- The iron of a pot magnet that pulls a brake's armature back against six springs, 396 N at the end of the stroke.
- Datum: its outer pole face and the axis; distances to the rear.
- Coil on a former: 45.2 mm bore, 62.2 mm outside, 22 mm long. Two 1.6 mm leads, spliced on its rim, leave at the top, about 20 mm behind the datum, through a silicone sleeve pressed into the iron: 5.7 mm outside, 4.5 mm bore, 2.5 mm long.
- Springs 5.8 mm across, on a 71 mm circle every 60° from 0°, 17.75 mm long with the armature pulled in.
- Three posts at 30, 150 and 270° on that circle: pilots 5.9 × 2 mm, each with an M4 screw from the rear, seated at 24 mm.
- Two shoulder screws at 15 and 195°: 4 mm shoulder 3 mm deep, then M3.
- Room: 80 mm bore, 29.75 mm long. It passes over 28 mm splines.
- A sheet foot on the armature lies 39 mm above the axis and reaches the datum.
- 1,500 a year.

Flux needs soft iron and an even path. I turn it from S235 bar with both poles faced in one chucking, 79.4 mm across, 29 mm long and 29.5 mm in the bore.

The coil's groove runs from 45 to 63 mm and is 23 mm deep. The 6 mm back gives π × 45 × 6 = 848 mm², close to the inner pole's 907 mm², so it doesn't choke the flux. The inner pole stands 0.04 mm back, to cut the residual pull.

The springs go into the outer pole, in pockets 6.2 mm wide and 17.75 mm deep. Only 0.9 mm is left between pocket and groove, so there is little room for wider springs. At the top, between two pockets, a channel 3 mm deep takes the splices, and a 5.5 mm hole leads the wires out. Notches in the rear sink the M4 heads by 5 mm, and a small flat on the rim clears the armature's foot.

CAD program (build123d, mm):

```python
"""Coil carrier. z = 0 is the outer pole's face."""

import math
from build123d import *

POINT = 140  # drill point
THREADS = {3: (0.5, 2.5), 4: (0.7, 3.3), 5: (0.8, 4.2), 6: (1, 5), 12: (1.5, 10.5), 16: (1.5, 14.5)}  # pitch, tap drill
CLEAR = {3: 3.4, 4: 4.5, 5: 5.5}  # clearance holes
AIR_GAP = 0.25
MAGNET_BORE = 29.5
RESIDUAL_GAP = 0.04  # the inner pole stands back, so that about 100 N of residual pull is left against 395 N of springs
CARRIER_D, CARRIER_L, CARRIER_CHAMFER = 79.4, 29, 1.5
GROOVE_ID, GROOVE_OD, GROOVE_H = 45, 63, 23
CHANNEL_W, CHANNEL_H = 8, 3  # down the groove's outer wall: the splices and leads lie in it as the coil goes in
CHANNEL_AT = (0, GROOVE_OD / 2 + CHANNEL_H - CHANNEL_W / 2)
LEAD_Z = 19.5
LEAD_WAY_D = 5.5
LEAD_GROOVE_W, LEAD_GROOVE_H = 8, 2.5  # the leads lie in it while the mouth of the housing passes
FLAG_ROOM_L, FLAG_ROOM_H = 2, 1.2  # a flat on the rim, clear of the switching flag
POLE_CIRCLE = 71  # springs, spacers and retaining screws
SPACER_ANGLES = (30, 150, 270)
SPRING_ANGLES = range(0, 360, 60)
RETAINER_ANGLES = (15, 195)
SPACER_SEAT_D, SPACER_SEAT_H = 6, 2.5
HEAD_NOTCH_W, HEAD_NOTCH_H = 8, 5
RETAINER_THREAD = 3
RETAINER_SEAT_D = 4.5
RETAINER_SEAT_H = 3
RETAINER_TAP = (11, 13)
SPRING_L = 18
POCKET_D, POCKET_H = 6.2, SPRING_L - AIR_GAP  # the widest spring of EN 15800 grade 2 slides freely in the plated pocket
UP = (Align.CENTER, Align.CENTER, Align.MIN)
DOWN = (Align.CENTER, Align.CENTER, Align.MAX)


def polar(r, angle):
    return r * math.cos(math.radians(angle)), r * math.sin(math.radians(angle))


SPACERS = [polar(POLE_CIRCLE / 2, a) for a in SPACER_ANGLES]
SPRINGS = [polar(POLE_CIRCLE / 2, a) for a in SPRING_ANGLES]
RETAINERS = [polar(POLE_CIRCLE / 2, a) for a in RETAINER_ANGLES]


def turned(*points):
    """A solid of revolution about z, through (diameter, z) points."""
    with BuildPart(mode=Mode.PRIVATE) as solid:
        with BuildSketch(Plane.XZ):
            Polygon(*[(d / 2, z) for d, z in points], align=None)
        revolve(axis=Axis.Z)
    return solid.part


def drilled(d, depth, mouth=None, mouth_depth=0):
    """A blind hole down from z = 0, with its drill point; the first part may be tapped or reamed to a larger size."""
    tip = depth + d / 2 / math.tan(math.radians(POINT / 2))
    top = [(mouth, 0), (mouth, -mouth_depth), (d, -mouth_depth)] if mouth else [(d, 0)]
    return turned((0, 0), *top, (d, -depth), (0, -tip))


def tapped(size, depths):
    return drilled(THREADS[size][1], depths[1], size, depths[0])


def facing(origin, normal):
    """The place of a hole or screw on a face that looks along normal."""
    return Location(Plane(origin=origin, z_dir=normal))


def notches(width, inner):
    """Three notches, open to the rim, round the spacers' places; inner: the radius at which their ends are centred."""
    with BuildSketch(mode=Mode.PRIVATE) as slots:
        with PolarLocations(inner + width / 2, len(SPACER_ANGLES), SPACER_ANGLES[0]):
            SlotCenterToCenter(width, width)
    return slots.sketch


def lead_channel():
    with BuildSketch(mode=Mode.PRIVATE) as channel:
        with Locations(CHANNEL_AT):
            Circle(CHANNEL_W / 2)
    return channel.sketch


with BuildPart() as carrier:
    Cylinder(CARRIER_D / 2, CARRIER_L, align=UP)
    Hole(MAGNET_BORE / 2)
    chamfer(carrier.edges().group_by(Axis.Z)[-1], CARRIER_CHAMFER)
    Cylinder(GROOVE_OD / 2, RESIDUAL_GAP, align=UP, mode=Mode.SUBTRACT)
    with BuildSketch():
        Circle(GROOVE_OD / 2)
        Circle(GROOVE_ID / 2, mode=Mode.SUBTRACT)
        add(lead_channel())
    extrude(amount=GROOVE_H, mode=Mode.SUBTRACT)
    with Locations(*SPRINGS):
        Cylinder(POCKET_D / 2, POCKET_H, align=UP, mode=Mode.SUBTRACT)
    with Locations(*SPACERS):
        Hole(CLEAR[4] / 2)
        Cylinder(SPACER_SEAT_D / 2, SPACER_SEAT_H, align=UP, mode=Mode.SUBTRACT)
    with Locations(*[facing((x, y, 0), (0, 0, -1)) for x, y in RETAINERS]):
        add(tapped(RETAINER_THREAD, RETAINER_TAP), mode=Mode.SUBTRACT)
        Cylinder(RETAINER_SEAT_D / 2, RETAINER_SEAT_H, align=DOWN, mode=Mode.SUBTRACT)
    extrude(Plane.XY.offset(CARRIER_L) * notches(HEAD_NOTCH_W, POLE_CIRCLE / 2), amount=-HEAD_NOTCH_H, mode=Mode.SUBTRACT)
    with Locations(facing((0, CARRIER_D / 2, LEAD_Z), (0, 1, 0))):
        Cylinder(LEAD_WAY_D / 2, (CARRIER_D - GROOVE_OD) / 2, align=DOWN, mode=Mode.SUBTRACT)
    with BuildSketch(Plane.XZ.offset(-CARRIER_D / 2)):
        SlotCenterPoint((0, CARRIER_L), (0, LEAD_Z), LEAD_GROOVE_W)
    extrude(amount=LEAD_GROOVE_H, mode=Mode.SUBTRACT)
    with Locations((0, CARRIER_D / 2, 0)):
        Box(CARRIER_D, 2 * FLAG_ROOM_H, 2 * FLAG_ROOM_L, mode=Mode.SUBTRACT)

result = carrier.part
```
